Lift struts brace the wings of a hybrid airship. Each strut end is bolted to an eye on the frame or on a wing spar. The same eye on the landing legs takes a tie-down rope.

- Stands on any of three aluminium tubes: a 40 mm square post, a 50 mm round spar or an 80 mm square leg.
- Eye: for an M8 bolt, its centre 38 mm from the tube's surface.
- The strut, 30 mm square, lies flat against one side of the part.
- Pull: 5.5 kN along the strut; push: 2 kN. On the post it acts 15° from square to the face. On the spar it acts 15° from the spar's own line, so nearly along the face.
- Tie-down: a shackle, same pull.
- On the wing it passes through a slot in the cloth, 110 mm long and 10 mm wide.
- Outdoors; the shop can weld, but can't heat-treat afterwards. Ten a year.

On the spar the strut pulls almost parallel to the face, 38 mm away from it, and tries to tip the lug over: 5.5 kN × cos 15° × 38 mm = 202 N·m at the weld. I give the lug a foot 100 mm long in 8 mm plate. Its section modulus is 8 × 100² / 6 = 13,333 mm³, so tipping alone gives 15 MPa. The strut also lies to one side, so its pull runs 19 mm off the plate's middle. If lug and strut share that moment equally, on the spar it twists the lug with 5.5 kN × cos 15° × 9.5 mm = 50.5 N·m, a shear of 3 × 50,500 / (100 × 8²) = 24 MPa in the foot. On the post it bends the plate: the foot sees 5.5 kN × 9.5 mm / 1,067 mm³ = 49 MPa, and the direct pull adds 7 MPa.

The taper makes it worse higher up. At 25 mm from the weld the plate is still soft but only 67 mm wide, and in 6 mm plate bending and pull together would reach 123 + 14 = 136 MPa. Welded 6061 yields at about 115 MPa, so a 6 mm lug would be overloaded by 18%. In 8 mm plate that section sees 73 + 10 = 83 MPa. This joint still needs a proof load.

From the foot the sides taper to a rounded head, 55 mm high. The hole is 8.5 mm. Its near edge lies 34 mm from the weld, beyond most of the softened zone, and that matters because the bolt bears with 5,500 / (8 × 8) = 86 MPa.

It is a flat shape in 6061-T6, so the laser cuts outline and hole in one go. It passes the cloth's slot with 1 mm to spare on each side.

CAD program (CadQuery, mm):

```python
"""Strut lug."""

import cadquery as cq

STRUT_PLATE = 8  # 6 mm would yield in the softened metal above the weld
STRUT_LUG = 100
STRUT_EYE = 38


def make_strut_lug():
    """Takes a lift strut or, on a main leg, the shackle of a tie-down rope"""
    return (
        cq.Workplane("XY")
        .polyline([(-STRUT_LUG / 2, 0), (STRUT_LUG / 2, 0), (14, STRUT_EYE + 17), (-14, STRUT_EYE + 17)])
        .close()
        .extrude(STRUT_PLATE)
        .edges("|Z and >Y")
        .fillet(14)
        .faces(">Z")
        .workplane(origin=(0, STRUT_EYE, 0))
        .hole(8.5)
    )


result = make_strut_lug()
```
